The plastic nose of a street robot would flap at its lower edge. This part gives two screws there something solid to pull on.
- It sits between two upright posts of 30 mm square mild steel tube, 120 mm apart inside.
- Two M4 x 30 screws come from the front, 52 mm to each side of the middle. Each passes 4 mm of panel and a 20 mm spacer, 8 mm across, that rests on this part.
- The panel leans 5° from upright, and the part's front face is parallel to it. At screw height that face lies about 6 mm behind the front of the posts.
- Nobody can reach behind to hold a nut.
- Load: a 100 N pull on the panel. Road spray.
- Quantity: 60 a year.

With no hand behind the panel, the part itself must hold the threads. A strip of S235, 5 mm thick, gives M4 seven turns, and the screws have 6 mm left after panel and spacer, so they fill them.

The strip is 120 mm long, to meet both posts, and 20 mm high, which seats the 8 mm spacers with room to spare. It is laser-cut with square corners and welded in at the panel's 5° lean.

The screws sit 8 mm from the posts, so a 50 N share of the pull bends the strip by only 400 N mm: about 6 MPa at the holes. Both holes are drilled and tapped after welding, which keeps their places true to the nose.

CAD program (FreeCAD, mm):

```python
"""Nose strap. Stands between the two posts, leaning with the nose, and takes its two screws.
Drawn flat, about the middle between the posts: x runs across, y up the lean, and z toward the panel, with the back face on z = 0."""

import FreeCAD as App
import Part
from FreeCAD import Vector

NOSE_SCREW_X = 52
TUBE = 30
LUG_T = 5
STAY_X = 75
SIDES = (1, -1)

NOSE_SCREWS = [(s * NOSE_SCREW_X, 0) for s in SIDES]

half = STAY_X - TUBE / 2

strap = Part.makeBox(2 * half, 20, LUG_T, Vector(-half, -10, 0))
holes = [Part.makeCylinder(4 / 2, LUG_T, Vector(x, y, 0)) for x, y in NOSE_SCREWS]

result = strap.cut(holes)
Part.show(result)
```
